Wanted: 3,000 tubes a year that guide the 30 mm rod of a linear actuator and keep its drive nut from turning against 7.8 N m, in dust and splashing water. Measured from the mouth, the tube holds a 45 mm wiper from 0 to 7 mm, a circlip for a 45 mm bore up to 11 mm and a 45 mm guide bush from 11 to 32 mm; at the other end it sits in a 55 mm housing bore from 263 to 289 mm, which is chamfered to 57 mm at its mouth and ends at a step down to 53 mm. It is sealed by an O-ring of 1.5 mm cord and held by two opposite M4 screws at 271 mm, set in locking compound that also seals their holes, as these lie behind the O-ring. The nut's flange, 42.8 mm in diameter with two opposite slots 7 mm wide down to a radius of 17 mm, travels between 64 and 276 mm; no thrust passes through the tube.

A profile that is the same over the nut's whole travel calls for an extrusion, here 6063-T6. The die forms two ribs, 6 mm wide and 4 mm tall, in a 44 mm bore. They leave the nut 0.5 mm on each flank and 1 mm at the slot's floor, and each takes 7.8 N m / (2 x 19.7 mm), about 200 N.

The outside is 56 mm, a 6 mm wall. Turning the end down to 54.95 mm makes the seat. The tube's end sets the depth, against the step in the housing; the 56 mm shoulder lies within the bore's 57 mm chamfer and bears on nothing. The mouth is bored to 45 mm for 32 mm, which removes the ribs there and leaves their cut ends as a stop for the bush.

The M4 holes enter over the ribs. With its drill point each is 8.6 mm deep, and would break through the 5.5 mm wall beside them; in the rib it stays blind. Anodising protects the surface.

CAD program (CadQuery, mm):

```python
"""Guide tube."""

import cadquery as cq

RUNNING_FIT = 0.05
PITCH = {3: 0.5, 4: 0.7, 5: 0.8, 8: 1.25}
CORD_GLAND = 1.15
CORD_GROOVE = 2
BARREL_FRONT = -50
TUBE_SEAT_D, TUBE_SEAT_END, TUBE_SCREW_X, TUBE_TAP_DEPTH = 55, -24, -42, 6.6
TUBE_D, TUBE_MOUTH, MOUTH_D = 56, -313, 45
TUBE_BORE = 44
RIB_W = 6
RIB_R = 18
MOUTH_GROOVE = (47.5, 9, 2)
BUSH_L = 21
TUBE_L, TUBE_SEAT_Z = TUBE_SEAT_END - TUBE_MOUTH, BARREL_FRONT - TUBE_MOUTH
BUSH_Z = MOUTH_GROOVE[1] + MOUTH_GROOVE[2]
MOUTH_BORE = [(0, 0), (MOUTH_D + 1, 0), (MOUTH_D, 0.5), (MOUTH_D, BUSH_Z + BUSH_L), (0, BUSH_Z + BUSH_L)]
TUBE_GROOVE = (TUBE_SEAT_D - 2 * CORD_GLAND, TUBE_SEAT_Z + 2, CORD_GROOVE)


def turned(profile):
    """A round piece about Z, from the corners (diameter, z) of its half section."""
    return (
        cq.Workplane("XZ")
        .polyline([(d / 2, z) for d, z in profile])
        .close()
        .revolve(360, (0, 0, 0), (0, 1, 0))
    )


def groove(size, out_to=100):
    """The ring of a groove, from its floor to the open side."""
    floor, z, width = size
    return cq.Workplane("XY", origin=(0, 0, z)).circle(out_to / 2).circle(floor / 2).extrude(width)


def drill_depth(d, tap_depth):
    return tap_depth + 2 * PITCH[d]


def tapped(d, depth):
    """A blind tapped hole along -Z, with its drilled run-out."""
    core, bottom = d - PITCH[d], drill_depth(d, depth)
    return turned([(0, 0), (d, 0), (d, -depth), (core, -depth), (core, -bottom), (0, -bottom - 0.18 * core)])


def tube_hollow():
    """The extruded bore, with two ribs that keep the nut from turning"""
    rib_x = RIB_R + TUBE_BORE / 2
    ribs = (
        cq.Workplane("XY")
        .pushPoints([(-rib_x, 0), (rib_x, 0)])
        .rect(TUBE_BORE, RIB_W)
        .extrude(TUBE_L)
        .edges("|Z")
        .fillet(1)
    )
    return cq.Workplane("XY").circle(TUBE_BORE / 2).extrude(TUBE_L).cut(ribs)


tube = (
    cq.Workplane("XY")
    .circle(TUBE_D / 2)
    .extrude(TUBE_SEAT_Z)
    .faces(">Z")
    .workplane()
    .circle((TUBE_SEAT_D - RUNNING_FIT) / 2)
    .extrude(TUBE_L - TUBE_SEAT_Z)
    .faces("<Z")
    .chamfer(0.8)
    .faces(">Z")
    .chamfer(0.5)
)
mouth_groove_d, mouth_groove_z, mouth_groove_w = MOUTH_GROOVE
tube = (
    tube.cut(tube_hollow())
    .cut(turned(MOUTH_BORE))
    .cut(cq.Workplane("XY", origin=(0, 0, mouth_groove_z)).circle(mouth_groove_d / 2).extrude(mouth_groove_w))
    .cut(groove(TUBE_GROOVE))
)
for side in (-1, 1):
    screw_hole = (
        tapped(4, TUBE_TAP_DEPTH)
        .rotate((0, 0, 0), (0, 1, 0), side * 90)
        .translate((side * TUBE_SEAT_D / 2, 0, TUBE_SCREW_X - TUBE_MOUTH))
    )
    tube = tube.cut(screw_hole)  # blind, in the ribs

result = tube
```
